- Switches a hydraulic breaker's upper piston room between feed and return, about 800 times a minute.
- Datum: the top of a guide sleeve, the spool's lower stop; heights go up from it.
- Bores: 22 mm in the sleeve, from -14 to 0; 25 mm from 0 to 24; 20 mm above that. The step at 24 is the upper stop. Travel is 15 mm.
- The upper piston room joins a 26 mm groove from 72 to 86. Return enters at 57, and the cylinder's drain, a 4 mm hole, at 46.5; the spool must leave these two joined at both stops. Feed fills the space under the sleeve and must also reach the space above the spool.
- Pilot port at 21.5, fed or drained by the piston. The space just above the sleeve drains. A 2 mm hole at 13.5 also joins the pilot port to the bore: with the spool up it must open under the collar, so that leakage can't send the spool down, and with the spool down it must open above the collar.
- It must rest up with the pilot drained, go down with it fed, and stay there if the pilot port is shut.
- Oil at 10.5 MPa, peaks of 13.
- 60 a year.

Pressure alone moves this spool, so its diameters do the work. A 13.5 mm bore carries feed to both ends. The 22 mm foot is larger than the 20 mm stem, and the difference of 66 mm² lifts it with 690 N at 10.5 MPa. Pilot oil on the 25 mm collar acts on 177 mm² and sends it down with a net 1.2 kN.

The top land is 15 mm long. At either stop it opens 7 mm of the groove and overlaps the other edge by 8 mm. Below it, a 17 mm waist leads to the return.

A 1.5 mm hole in the stem reaches the pilot space only when the spool is down, and feeds it there, so leakage can't let it drift up.

It is turned from 16MnCr5, case-hardened and ground to 0.04 mm of play. The case is only 0.3 mm deep, because the waist's wall is 1.75 mm and needs a tough core.

The part in CadQuery (millimetres):

```python
"""Valve spool. The feed passes through it and holds it up by the larger foot; pilot oil on the collar sends it down.
It is drawn at its upper stop; the top of the guide sleeve, the brief's datum, lies at z = 576."""

import cadquery as cq

SPOOL_DS = (22, 25, 20)
SPOOL_PLAY = 0.04
SPOOL_ZS = (570, 591, 597, 600, 620, 655, 670)  # where foot, collar, shoulder, stem, waist and top land begin, and the upper end
FEED_HOLD = (1.5, 605.5)

(foot, collar, stem), (a, b, c, d, e, f, g) = [size - SPOOL_PLAY for size in SPOOL_DS], SPOOL_ZS

spool = (
    cq.Workplane("XZ")
    .polyline([
        (13.5 / 2, a),
        (foot / 2 - 0.6, a),
        (foot / 2, a + 0.6),
        (foot / 2, b),
        (collar / 2, b),
        (collar / 2, c),
        (22.5 / 2, c),
        (22.5 / 2, d),
        (stem / 2, d),
        (stem / 2, e),
        (17 / 2, e),
        (17 / 2, f),
        (stem / 2, f),
        (stem / 2, g),
        (13.5 / 2, g),
    ])
    .close()
    .revolve(360, (0, 0, 0), (0, 1, 0))
)
feed_hole = cq.Workplane("YZ", origin=(0, 0, FEED_HOLD[1])).circle(FEED_HOLD[0] / 2).extrude(stem / 2)

result = spool.cut(feed_hole)
```
